When the doll speaks, this lever moves the lower lip from inside the face skin.

Datum: the middle of the jaw's lateral pivot axis. Distances are forward and down from it, in mm.

- Pivots: a 2.9 mm screw on each side, in fixed lugs whose outer faces are 44.4 apart.
- It meets the middle of the lip 64.5 forward and 8 down, and opens by 10°.
- A 1 mm wire link from a servo above drives it at 24 forward, 3 down, 24 to the right of the middle. Torque at the pivot: 0.4 N m at most.
- Between the sides it must clear a servo and its seat, 40 wide, from 19 to 37 forward and down to 21.
- A moving bar, 46 wide, crosses above it at 47 forward, with its underside 4 down.
- Yearly need: 200.

The servo in the middle rules out a single central arm, so the lever is a bow: two arms outside the lugs, joined in front. It is printed in PA12 powder, with its 1.15 mm link hole drilled.

The arms are 3 mm thick with 45 mm between them, which leaves 0.3 mm beside each lug. Their 3.2 mm bores run on the screws. Only the right arm is driven. Where it is 7 mm high, 400 / 24.5 mm³ gives 16 MPa, well below the 45 or so that PA12 bears.

The arms dip as they go forward and pass about 6 mm under the moving bar. In front the bow narrows to a nose 10 mm wide and 3 mm high, which presses only on the middle of the lip. At 65 mm from the pivot, 10° moves it 11 mm, with up to 6 N.

CAD program (build123d, mm):

```python
"""Jaw lever.

The origin lies 22 mm behind the middle of the pivot axis and 58 mm above it. Forward is -y, up is +z, and the doll's right is -x.
"""

from build123d import *

LINK_HOLE = 1.15
LEVER_T = 1.6
JAW_AT = (-22, -58)
JAW_X = 24
JAW_T = 3
JAW_HOLE = (-46, -61)
LIP = (-86.5, -66)

(y, z), (lip_y, lip_z) = JAW_AT, LIP
half = [(JAW_X + JAW_T / 2, y + 5), (JAW_X + JAW_T / 2, -62), (12, lip_y + 7), (5, lip_y), (-0.1, lip_y), (-0.1, lip_y + 11), (10, lip_y + 11), (JAW_X - JAW_T / 2, -61), (JAW_X - JAW_T / 2, y + 5)]
with BuildPart() as jaw:
    with BuildSketch(Plane.XY.offset(-85)):
        Polygon(*half[::-1], align=None)
        mirror(about=Plane.YZ)
    extrude(amount=35)
    with BuildSketch(Plane.YZ):
        Polygon((y + 1, z + 3), (-48, -66), (-70, -68), (lip_y - 1, lip_z + 2), (lip_y - 1, lip_z - 1), (-72, -74), (-47, -73), (y + 2, z - 3), align=None)
        with Locations(JAW_AT):
            Circle(4)
            Circle(1.6, mode=Mode.SUBTRACT)
    extrude(amount=30, both=True, mode=Mode.INTERSECT)
    with BuildSketch(Plane.YZ.offset(-JAW_X - LEVER_T / 2)), Locations(JAW_HOLE):
        Circle(2.2)
        Rectangle(4.4, 8, align=(Align.CENTER, Align.MAX))
        Circle(LINK_HOLE / 2, mode=Mode.SUBTRACT)
    extrude(amount=LEVER_T)

result = jaw.part
```
